Two of these blocks, one at each end of a worm, carry it on the inside of a welding positioner's side plate, with the worm's axis 33 mm from the plate. Each holds a bronze bush, 22 mm outside and 18 mm long, and on the side toward the worm a 28 mm thrust bearing ring, which rests 52 mm from the point of mesh and passes on up to 1.6 kN along the axis. The plate offers a 6 mm dowel in line with the worm's axis, 60 mm from the mesh, standing 11 mm out of the plate, and 9 mm screw holes 11 mm either side of it. A wheel of 104 mm outside radius turns between the blocks about an axis 112.5 mm from the worm's, and the cradle's end passes 21 mm beyond the worm; the place is dusty, and 600 blocks a year are wanted.

The thrust acts 33 mm above the foot and tries to tip the block along the worm. On a foot 20 mm thick this bends the root with 1.6 kN x 33 mm / 2,400 mm³ = 22 MPa. Two M8 screws in the middle of the foot hold it down with 1.6 x 33 / 10 / 2 = 2.6 kN each. S235 is strong enough.

The block is milled from bar, with foot, bush hole and thrust seat in one set-up, so that the bush lies parallel to the plate. The seat is 28.5 mm across and 2 mm deep, which leaves 18 mm for the bush.

A width of 36 mm leaves 3.75 mm of steel beside the seat and stays 2.9 mm from the wheel's rim. The block ends 18 mm beyond the worm's axis, 3 mm short of the cradle; its free corners are chamfered. The dowel hole sits midway between the threads, so one part fits both ends of the worm.

The model, in FreeCAD:

```python
"""Worm block. The origin lies on the worm's axis, 50 mm from the point of mesh; z points away from the mesh, x away from the plate."""

import FreeCAD as App
import Part
from FreeCAD import Vector

PITCH = {3: 0.5, 4: 0.7, 5: 0.8, 6: 1, 8: 1.25, 10: 1.5}  # ISO coarse threads
HALF_SPAN = 198
WORM_X = -165
BLOCK_T = 20
BLOCK_W = 36
BLOCK_CHAMFER = 9
BLOCK_SCREW = 11
BLOCK_REACH = HALF_SPAN + WORM_X
BLOCK_PIN_D, BLOCK_PIN_DEPTH = 6, 11  # a dowel places each block, and stands out to be pulled
THRUST_D = 28
THRUST_SEAT = 2
BUSH_D = 22


def holes(piece, places, d, depth, direction):
    """Holes into a face of the piece in hand."""
    return piece.cut([Part.makeCylinder(d / 2, depth, place, direction) for place in places])


def tapped(piece, places, m, depth, direction):
    """Blind threads, drilled three pitches deeper."""
    piece = holes(piece, places, m, depth, direction)
    return holes(piece, places, m - PITCH[m], depth + 3 * PITCH[m], direction)


def block_outline():
    x, y = BLOCK_W / 2, BLOCK_W / 2
    points = [
        Vector(-BLOCK_REACH, -y, 0),
        Vector(x - BLOCK_CHAMFER, -y, 0),
        Vector(x, -y + BLOCK_CHAMFER, 0),
        Vector(x, y - BLOCK_CHAMFER, 0),
        Vector(x - BLOCK_CHAMFER, y, 0),
        Vector(-BLOCK_REACH, y, 0),
    ]
    return Part.Face(Part.makePolygon(points + points[:1]))


UP = Vector(0, 0, 1)
INWARD = Vector(1, 0, 0)
foot = Vector(-BLOCK_REACH, 0, BLOCK_T / 2)

block = block_outline().extrude(Vector(0, 0, BLOCK_T))
block = holes(block, [Vector(0, 0, 0)], BUSH_D, BLOCK_T, UP)
block = holes(block, [Vector(0, 0, 0)], THRUST_D + 0.5, THRUST_SEAT, UP)
block = tapped(block, [foot + Vector(0, y, 0) for y in (-BLOCK_SCREW, BLOCK_SCREW)], 8, 14, INWARD)
block = holes(block, [foot], BLOCK_PIN_D, BLOCK_PIN_DEPTH + 1, INWARD)
block = holes(block, [foot], BLOCK_PIN_D - 0.2, BLOCK_PIN_DEPTH + 2, INWARD)

result = block
Part.show(result)
```
